A motor's terminal box leaves the factory with its signal entry unused. This part closes the entry until a fitter mounts a receptacle there.

- The entry is a plain bore of 20 through an aluminium wall that tapers from 8.3 to 7.7 thick across it.
- The wall's outer face is flat for 15 round the bore's centre, apart from four blind M3 threads on a 20.6 square.
- Inside the box, 15 behind the wall is free.
- It must keep out welding dust and water to IP67, which is 1 m of water, and stay in when the box is hosed or knocked.
- The fitter has to get it in and out without special tools, and without marking the bore.
- 1,500 a year, for use at 0 to 45 °C round the motor.

A soft plug can seal a plain bore and hold itself in, so no screws or separate seal are needed. It is moulded in NBR in a three-part mould: one part for the top of the head, one round the shank, and a core for the hollow.

The shank is 21 mm across in the 20 mm bore, squeezed by 0.5 mm all round through the whole wall. Behind the wall a bead stands out another 0.3 mm and snaps into place, with a taper after it that leads the plug in. A metre of water pushes with only about 3 N on the bore's area, so holding it is easy; the seal's tightness is to be tested.

The shank is hollow, with a wall of 2.5 mm at the head and 2.3 mm just before the bead, so the bead can fold inward when the plug is pushed in or pulled out. It also strips from the mould that way, once the core is drawn. The head is 27 mm across, stops against the face, and is slightly domed so that water runs off.

The part in CadQuery (millimetres):

```python
"""Signal port plug."""

import math

import cadquery as cq

SIGNAL_PORT = (21, 20, 20.6)
SIGNAL_PLUG = (27, 2.2, 0.3)
PORT_WALL = 8.5
PLUG_GRIP, PLUG_BEAD, PLUG_WALL = 0.5, 0.3, 2.2


def port_plug(bore, head, rim, crown):
    """A hollow rubber plug: its shank is tight in the port, and a bead snaps behind the wall."""
    r, bead = bore / 2 + PLUG_GRIP, -PORT_WALL - PLUG_BEAD
    edge = head / 2 - 0.3
    dome = (edge**2 + crown**2) / (2 * crown)  # radius of the crown, centred on the axis
    middle = (edge / 2, rim + crown - dome + math.sqrt(dome**2 - (edge / 2) ** 2))
    return (
        cq.Workplane("XZ")
        .polyline([(edge, rim), (head / 2, 0), (r, 0), (r, -PORT_WALL), (r + PLUG_BEAD, bead), (r - 1, bead - 2),
                   (r - PLUG_WALL, bead - 2), (r - PLUG_WALL - 0.3, 0), (0, 0), (0, rim + crown)])
        .threePointArc(middle, (edge, rim))
        .close()
        .revolve(360, (0, 0), (0, 1))
    )


result = port_plug(SIGNAL_PORT[1], *SIGNAL_PLUG)
```
